The middle of our rotary table's platen needs an insert that does two jobs: it centres fixtures, and it turns the shaft of the angle encoder below. The encoder's room must stay dry although coolant floods the platen.

All depths are from the platen's top, which the insert must not overtop.
- Fixtures need a 120 H7 bore, free for 30 mm.
- Under that space lies a sealed cap: 119.5 mm across and 15 mm thick, then a plug 81.9 mm across and 9 mm long. Four M5 screws hold it at radius 51 mm.
- The platen has a 220 mm bore down to 70 mm, and a seat 281 mm across at 30 mm, with six M10 threads at radius 125 mm.
- The encoder shaft's collar, with its shim, meets the insert at 70 mm. A 16 mm pilot rises 9 mm above that, and four M5 threads lie at radius 17 mm.

Fixture bore and encoder must share the platen's axis. We make 20 tables a year.

Three diameters must run true to each other: the 220 mm pilot in the platen, the 120 mm fixture bore and the 16 mm seat of the encoder's shaft. The bush is turned from C45, and all three are ground in one holding, so no re-chucking error comes between them.

The depths add up from the top: 30 mm for fixtures, 15 mm for the cap, 15 mm of room below it, and a 10 mm floor. That room takes the cap's 9 mm plug and the 5 mm heads of the encoder shaft's screws, with 1 mm left over. The floor holds the 9 mm long pilot.

The flange is 280 mm across and 30 mm thick, so it ends flush with the platen. Its six M10 heads are sunk 11 mm, 1 mm below the top, where they cannot lift a fixture.

Coolant can creep down round the flange and its screws. An O-ring in the pilot, 42 mm down, stops it before the encoder's room. A lead-in at the pilot's end helps it enter the platen's bore.

The part in CadQuery (millimetres):

```python
"""Centre bush. Its origin is in the platen's top."""

import cadquery as cq

PITCH = {4: 0.7, 5: 0.8, 6: 1, 8: 1.25, 10: 1.5, 12: 1.75, 16: 2, 24: 3, 30: 3.5, 36: 4}  # ISO 261
CORE = {4: 3.3, 5: 4.2, 6: 5, 8: 6.8, 10: 8.5, 12: 10.2, 16: 14, 24: 21, 30: 26.5, 36: 32}
CLEAR = {4: 4.5, 5: 5.5, 6: 6.6, 8: 9, 10: 11, 12: 13.5, 16: 17.5, 24: 26, 30: 33}  # ISO 273
SINK = {4: 8, 5: 10, 6: 11, 8: 15, 10: 18, 12: 20, 16: 26, 24: 40, 30: 50}  # DIN 974
GROOVE = {2: (1.6, 2.8), 3: (2.4, 4.1), 4: (3.2, 5.4), 5.3: (4.3, 7.2)}  # O-ring grooves by cord: depth, width
SUNK = {d: d + 1 for d in SINK}  # depth of a counterbore
SHARP = (0, 0)
BREAK = (0.5, 0.5)
EDGE = (1, 1)
LEAD_IN = (1, 3)
RELIEF, RELIEF_W = 0.5, 3  # undercut at a ground shoulder
TOP_Z = 600
BUSH_D, BUSH_FLANGE_T, BUSH_SCREWS = 280, 30, (125, 6, 0)
BUSH_PILOT_D, BUSH_H, BUSH_SEAL_Z = 220, 70, -42
CENTRE_BORE, CENTRE_DEPTH = 120, 30  # H7, centres fixtures
CENTRE_CAP_T = 15
CENTRE_CAP_SCREWS = (51, 4, 45)
CENTRE_CAP_Z = TOP_Z - CENTRE_DEPTH - CENTRE_CAP_T
BUSH_ROOM_D, BUSH_FLOOR_T = 82, 10
BUSH_FLOOR_Z = TOP_Z - BUSH_H + BUSH_FLOOR_T
COLLAR_SCREWS = (17, 4, 45)
CENTRE_PILOT_D = 16
CENTRE_PLAY = 0.01


def circle(body, pattern, z=0):
    """The points of a hole circle."""
    r, count, first = pattern
    return body.copyWorkplane(cq.Workplane("XY", origin=(0, 0, z))).polarArray(r, first, 360, count)


def ring(r0, r1, z0, z1):
    return cq.Workplane("XZ").polyline([(r0, z0), (r1, z0), (r1, z1), (r0, z1)]).close().revolve(360, (0, 0), (0, 1))


def profile(z0, *steps, bore=False):
    """The outline (radius, z) of a shaft or bore from z0 on. Each step: diameter, up to z, and the chamfers at its start and end, if any."""
    points, way = [], 1 if bore else -1
    for d, z1, *edges in steps:
        first, last = edges or (SHARP, SHARP)
        points += [(d / 2 + way * first[0], z0), (d / 2, z0 + first[1]), (d / 2, z1 - last[1]), (d / 2 + way * last[0], z1)]
        z0 = z1
    return list(dict.fromkeys(points))


def undercut(d, z, way, depth=RELIEF, width=RELIEF_W):
    """A groove in the diameter d that runs that way from z: face diameter, root diameter, from z, to z."""
    return d, d - 2 * depth, *sorted((z, z + way * width))


def o_ring_groove(d, z, cord):
    depth, width = GROOVE[cord]
    return undercut(d, z - width / 2, 1, depth, width)


def turned(outside, inside, grooves):
    """Revolves a piece between its outlines, and cuts its grooves."""
    body = cq.Workplane("XZ").polyline([*outside, *reversed(inside)]).close().revolve(360, (0, 0), (0, 1))
    for d, root, z0, z1 in grooves:
        body = body.cut(ring(d / 2, root / 2, z0, z1))
    return body


bush = turned(
    profile(-BUSH_H, (BUSH_PILOT_D - CENTRE_PLAY, -BUSH_FLANGE_T, LEAD_IN, SHARP), (BUSH_D, 0, EDGE, EDGE)),
    profile(-BUSH_H, (CENTRE_PILOT_D, BUSH_FLOOR_Z - TOP_Z, BREAK, SHARP), (BUSH_ROOM_D, CENTRE_CAP_Z - TOP_Z, SHARP, LEAD_IN), (CENTRE_BORE, 0, SHARP, LEAD_IN), bore=True),
    [o_ring_groove(BUSH_PILOT_D, BUSH_SEAL_Z, 3), undercut(BUSH_PILOT_D, -BUSH_FLANGE_T, -1), undercut(CENTRE_BORE, CENTRE_CAP_Z - TOP_Z, 1, -RELIEF)],
)

# counterbored
bush = circle(bush, BUSH_SCREWS).cboreHole(CLEAR[10], SINK[10], SUNK[10], depth=BUSH_FLANGE_T)
# drilled
bush = circle(bush, COLLAR_SCREWS, BUSH_FLOOR_Z - TOP_Z).hole(CLEAR[5], BUSH_FLOOR_T)
# tapped
bush = circle(bush, CENTRE_CAP_SCREWS, CENTRE_CAP_Z - TOP_Z).cboreHole(CORE[5], 5, 9, depth=9 + 3 * PITCH[5])

result = bush
```
